The hydraulic lever valve of our glazing machine sits in a steel box on the mast, open on its outer side. We need the cover for that side, 120 a year.

The open face is 300 x 300 mm, with 24 mm lips at front and rear. From the lower rear corner, M5 weld nuts sit behind the lips at 15 and 285 mm across, each at 15, 150 and 285 mm up. The positions of the nuts may be out by a few tenths.

The cover carries no load beyond knocks on site and a hand leaning on it. It sees rain, and a fitter takes it off to reach the valve and pipes. Nothing may stick out past the box's edges.

A flat plate does this job. The six screws already hold it along both lips, at 135 mm spacing, so folded edges would add work and stick out past the box.

I use 2 mm DC01 sheet, laser cut and powder coated against rain. At 300 x 300 mm it weighs 1.4 kg, so one hand can hold it while the other turns the screws. All six holes are 6 mm for M5, which leaves 0.5 mm each way and still lies well under the screw heads. Holes of 5.5 mm would leave 0.25 mm, too little for nuts that may be out by a few tenths: at 0.3 mm it falls 0.05 mm short, and the screw binds. The corners are rounded to 5 mm so that they do not catch hands or sleeves.

The part in build123d (millimetres):

```python
"""Valve cover. x runs forward and y up; the box's lower rear corner lies at (120, 750)."""

from functools import cache
from build123d import *

SKIN = 2
BOX_REAR = 120
BOX_FRONT = 420
BOX_Z = 750
BOX_H = 300
COVER_SCREWS = [(y, z) for y in (BOX_REAR + 15, BOX_FRONT - 15) for z in (BOX_Z + 15, BOX_Z + BOX_H / 2, BOX_Z + BOX_H - 15)]
Z = Vector(0, 0, 1)


def outline(*corners):
    """A sketch through corners (x, y) or (x, y, radius)."""
    with BuildSketch() as sketch:
        Polygon(*[c[:2] for c in corners], align=None)
        for c in corners:
            if len(c) > 2 and c[2]:
                fillet(sketch.vertices().sort_by_distance((*c[:2], 0))[0], c[2])
    return sketch.sketch


def holes(d, *points):
    with Locations(*points):
        Hole(d / 2)


def plate(sketch, t):
    extrude(sketch, t, dir=Z)


def rectangle(x, y, r=0):
    return outline((x[0], y[0], r), (x[1], y[0], r), (x[1], y[1], r), (x[0], y[1], r))


@cache
def make_box_cover():
    with BuildPart() as p:
        plate(rectangle((BOX_REAR, BOX_FRONT), (BOX_Z, BOX_Z + BOX_H), 5), SKIN)
        holes(6, *COVER_SCREWS)  # wide for M5, since the weld nuts may be out by a few tenths
    return p.part


result = make_box_cover()
```
